A small toy gearbox needs one gear that takes the drive from its fast stages to its speed-change stages. Heights are from the top of the gear below it on the same pin.
- It turns loose on a fixed steel pin, 2 mm in diameter.
- It is driven by a 16-tooth pinion of module 0.5, shifted by +0.5, on an axis 14.5 mm away. That pinion's teeth stand at 4.6 to 6.4 mm, under a wheel that overhangs this gear.
- It drives a 33-tooth wheel of module 0.5, unshifted, 15 mm away, at 0.3 to 2.1 mm. That wheel's teeth are pointed at both ends, so only about 1.1 mm of flank bears.
- The hub of the next gear on the pin begins at 6.2 mm, and the gears bear on each other.
- Torque: 31 mN m while the toy is held still.
- Dry, indoors; 50,000 a year.

The centre distances settle the teeth: 2 × 14.5/0.5 − 16 = 42 on the wheel, and 2 × 15/0.5 − 33 = 27 on the pinion. The wheel is shifted by −0.5 to suit its mate.

Acetal runs dry on steel, and the gear is moulded in one piece, parted between wheel and pinion. The pinion's teeth carry 31/6.75 = 4.6 N, or 4.6/(1.1 × 0.5 × 0.35) = 24 MPa at the root, which acetal bears.

The wheel is 1.8 mm thick. The pinion reaches 4.05 mm below it, to span the two levels. It is cored out round a 4 mm hub, which leaves a 1.2 mm rim and no thick lump to sink. The hub stands 0.15 mm proud of the teeth, so it alone rubs on the gear below. The bore is 2.1 mm. The gate sits in a 0.6 mm recess in the wheel's top, where its stub touches nothing.

The model, in CadQuery:

```python
"""Transfer gear. From the last reduction gear to the first step gear.
z = 0 is the underside of its wheel, 4.3 mm above the brief's datum, and the pinion hangs below.
TRANSFER_Z and STEP_Z are heights from the seam of the toy's body."""

import math
import cadquery as cq

DRAFT = 1
RIB = 1.2
PLAY = 0.1
SHIFT, STACK_Z = 4.2, 0.6  # from one speed to the next, and the place of speed 2
MODULE = 0.5
FACE = 1.8
WEB = 1.2
REDUCER_TEETH = (42, 16)
STEP_TEETH = (33, 27)
MATE_TOOTH = (-0.5, 1.2)
STEP_GEARS = 5
IDLER_WAY = 80
FIRST_WAY = 26
GEAR_BORE = 2.1
GEAR_HUB = 4
HUB_PROUD = 0.15
GATE_AT, GATE_D = 3, 1.2  # place and diameter of the gate's stub, in the recess of the web
TRANSFER_Z = 7.9  # underside of the transfer gear's wheel


def sin(degrees):
    return math.sin(math.radians(degrees))


def cos(degrees):
    return math.cos(math.radians(degrees))


def tan(degrees):
    return math.tan(math.radians(degrees))


def toward(start, distance, degrees):
    return start[0] + distance * cos(degrees), start[1] + distance * sin(degrees)


STEP_Z = [STACK_Z + SHIFT - FACE / 2 - k * SHIFT / 2 for k in range(STEP_GEARS)]  # undersides of their wheels
TRANSFER_HUB_L = TRANSFER_Z - STEP_Z[1] - FACE - PLAY


def gear_outline(module, teeth, shift=0, tip=1, depth=1.25, thinned=0.05):
    """Involute teeth of 20 degrees, the first on +x. Each is thinned by half the backlash."""
    pitch = module * teeth / 2
    base, top, root = pitch * cos(20), pitch + module * (tip + shift), pitch - module * (depth - shift)
    low = max(base, root)
    middle = (low + top) / 2
    on_pitch = (module * (math.pi / 2 + 2 * shift * tan(20)) - thinned) / (2 * pitch) + tan(20) - math.radians(20)

    def flank(r, tooth, side):
        pressure = math.acos(base / max(r, base))
        return toward((0, 0), r, 360 * tooth / teeth + side * math.degrees(on_pitch - math.tan(pressure) + pressure))

    outline = cq.Workplane("XY").moveTo(*flank(low, 0, -1))
    for k in range(teeth):
        outline = (
            outline.threePointArc(flank(middle, k, -1), flank(top, k, -1))
            .lineTo(*flank(top, k, 1))
            .threePointArc(flank(middle, k, 1), flank(low, k, 1))
            .lineTo(*flank(root, k, 1))
            .lineTo(*flank(root, k + 1, -1))
        )
        if k < teeth - 1:
            outline = outline.lineTo(*flank(low, k + 1, -1))
    return outline.close()


def gear_pocket(teeth, z0, z1):
    """The ring that is cored out between a gear's hub and its rim."""
    outer, inner, lean = MODULE * (teeth / 2 - 1.25) - RIB, GEAR_HUB / 2, abs(z1 - z0) * tan(DRAFT)
    return (
        cq.Workplane("XZ")
        .polyline([(inner, z0), (outer, z0), (outer - lean, z1), (inner + lean, z1)])
        .close()
        .revolve(360, (0, 0, 0), (0, 1, 0))
    )


STEP_ANGLE = IDLER_WAY + 180 / sum(STEP_TEETH)  # at this angle the gears on one pin all have their teeth in line
REDUCER_ANGLE = FIRST_WAY + 180 / sum(REDUCER_TEETH)

# The stub of the gate stands in the recess of the wheel's top.
wheel = gear_outline(MODULE, REDUCER_TEETH[0], *MATE_TOOTH).extrude(FACE)
wheel = wheel.cut(gear_pocket(REDUCER_TEETH[0], FACE, WEB))
gate = cq.Workplane("XY", origin=(GATE_AT, 0, WEB)).circle(GATE_D / 2).extrude(FACE - WEB)

pinion = (
    gear_outline(MODULE, STEP_TEETH[1])
    .extrude(HUB_PROUD - TRANSFER_HUB_L)
    .rotate((0, 0, 0), (0, 0, 1), STEP_ANGLE + 180 - REDUCER_ANGLE)
)

# The hub stands proud of the teeth, and takes the end thrust.
hub = cq.Workplane("XY", origin=(0, 0, -TRANSFER_HUB_L)).circle(GEAR_HUB / 2).extrude(HUB_PROUD)

gear = (
    wheel.union(gate)
    .union(pinion)
    .cut(gear_pocket(STEP_TEETH[1], HUB_PROUD - TRANSFER_HUB_L, 0))
    .union(hub)
    .faces("<Z")
    .workplane(origin=(0, 0, 0))
    .hole(GEAR_BORE)
    .faces("<Z")
    .edges(cq.selectors.RadiusNthSelector(0))
    .chamfer(0.2)
)

result = gear
```
